We need a cover for the long flank of a robot's base, 120 a year, that looks clean from outside and comes off sideways for service. Seen from the middle of its lower edge, it stands on spacers at height 0 and under a ledge at height 107 mm, between neighbouring panels whose edges are 580 mm apart. M4 screws come up through the spacers and down through the ledge at 190 mm to either side of the middle, 13 mm behind the outer face; knees, trolleys and cleaning cloths will touch it.

The screws arrive from above and below, so the panel needs a flange at each edge and none of its fixings show. A channel does that with two bends in 2 mm DC01 sheet, and the flanges also stiffen the long face against knocks.

It is 106.5 mm high, 0.5 mm less than the space between spacers and ledge, and 579.5 mm long, which leaves a seam of 0.25 mm at each end. The ends stay open, so there are no corners to weld.

The full 107 mm leaves no play for sliding the panel in and out: folding strays by some 0.3 mm and paint adds to it, so a panel of that height can jam under the ledge. At 106.5 ± 0.3 mm, paint included, 0.2 to 0.8 mm stays free; the screws then draw ledge and flange together. Cloths and the hands that take the panel off meet the cut edges at the ends and along the flanges, which are sharp when they leave the cutter. They are broken by 0.25 mm before painting.

The flanges are 22 mm deep. The screw line at 13 mm then lies well clear of the bend, which ends 4 mm from the face, with 9 mm of sheet behind it. Each of the four holes is Ø5.4 for a pressed-in M4 nut, because 2 mm of steel holds too little thread for a panel that comes off often.

CAD program (CadQuery, mm):

```python
"""Side panel. The origin is in the middle of its outer face, 53.25 mm above its lower edge."""

import cadquery as cq

FLOOR_Z, FLOOR_T = 33, 4
SHELL_TOP = 168
SHEET_T = 2
PANEL_FLANGE = 22
PANEL_SCREW_IN = 13
SIDE_SEAM_Y = 290
SEAM = 0.5
PANEL_BOSS = (16, 5, 22)
CLINCH_D = 5.4
PANEL_PLAY = 0.5  # under the ledge, for folding and paint; height 106.5 +- 0.3, paint included
EDGE_BREAK = 0.25  # chamfer on the cut edges that a hand meets
FLOOR_TOP = FLOOR_Z + FLOOR_T
PANEL_BOTTOM = FLOOR_TOP + PANEL_BOSS[2]
PANEL_HEIGHT = SHELL_TOP - SHEET_T - PANEL_BOTTOM - PANEL_PLAY

SIDE_PANEL_WIDTH = 2 * SIDE_SEAM_Y - SEAM
SIDE_SCREW_Y = 190


def bent_block(length, depth, height, radius):
    """A block along x from y = 0 toward +y, with its two long edges on y = 0 rounded."""
    return (
        cq.Workplane("XY")
        .box(length, depth, height, centered=(True, False, True))
        .edges("|X and <Y")
        .fillet(radius)
    )


def channel(length):
    """A panel's section with its flanges, along x: the outer face on y = 0, the flanges toward +y."""
    outside = bent_block(length, PANEL_FLANGE, PANEL_HEIGHT, 2 * SHEET_T)
    inside = bent_block(length, PANEL_FLANGE - SHEET_T, PANEL_HEIGHT - 2 * SHEET_T, SHEET_T)
    return outside.cut(inside.translate((0, SHEET_T, 0)))


panel = channel(SIDE_PANEL_WIDTH).faces("<X or >X or >Y").edges().chamfer(EDGE_BREAK)

# clinch nuts, through both flanges
panel = (
    panel.copyWorkplane(cq.Workplane("XY", origin=(0, 0, PANEL_HEIGHT / 2)))
    .pushPoints([(-SIDE_SCREW_Y, PANEL_SCREW_IN), (SIDE_SCREW_Y, PANEL_SCREW_IN)])
    .hole(CLINCH_D)
)

result = panel
```
